Radio leakage at 10 GHz must not escape where a transceiver's flange covers the opening in a switch's metal panel, nor between that flange and the module's body. The seal lies in a recess 1.0 mm deep in the flange's back, 39.6 mm wide and 21.2 mm high, around a raised land of 35 x 15 mm set 0.5 mm above the recess's centre; the panel and the 36 x 17.4 mm body, centred on the land, both close flush with the recess's rim. The module is swapped by hand, and 10,000 seals are needed a year, fitted without wet adhesive.

The seal must conduct and yield under hand-tightened screws, so it is metallised foam with a conductive adhesive back. At 1.5 mm thick it stands 0.5 mm proud and is squeezed by a third when the panel closes flush.

One flat frame does both joints. Its outside is 39.4 x 21.0 mm, 0.1 mm clear of the recess all round. Its window is 35.2 x 15.2 mm, smaller than the body, so the body pinches the inner edge by up to 0.4 mm at the sides and 1.1 mm above and below. The rest faces the panel. The window sits 0.5 mm off centre to follow the land, which leaves strips of 2.1 mm at the sides, 2.4 mm above and 3.4 mm below. A steel-rule die cuts it in one stroke.

CAD program (FreeCAD, mm):

```python
"""Face gasket. Covers the flange, to be squeezed on the host's panel; the body pinches its inner edge"""

import FreeCAD as App
import Part
from FreeCAD import Vector

SEAM = 0.1
FIN_TIP = -8.2
TOP = 9.2
CORNER_R = 0.8
FOAM_T = 1.5
FACE_W = 39.6
FACE_H = 22.4
LAND_W = 35
LAND_H = 15
RIM = 0.6


def rounded_block(width, height, y):
    """A foam block centred on (0, y), its upright edges rounded."""
    block = Part.makeBox(width, height, FOAM_T, Vector(-width / 2, y - height / 2, 0))
    upright = [e for e in block.Edges if e.BoundBox.ZLength > FOAM_T / 2]
    return block.makeFillet(CORNER_R, upright)


def flange_frame(width, play):
    """The flange between its rims, less the land that bears on the body."""
    land = rounded_block(LAND_W + 2 * play, LAND_H + 2 * play, (TOP + FIN_TIP) / 2)
    return rounded_block(width - 2 * play, FACE_H - 2 * (RIM + play), 0).cut(land)


gasket = flange_frame(FACE_W, SEAM)

result = gasket
Part.show(result)
```
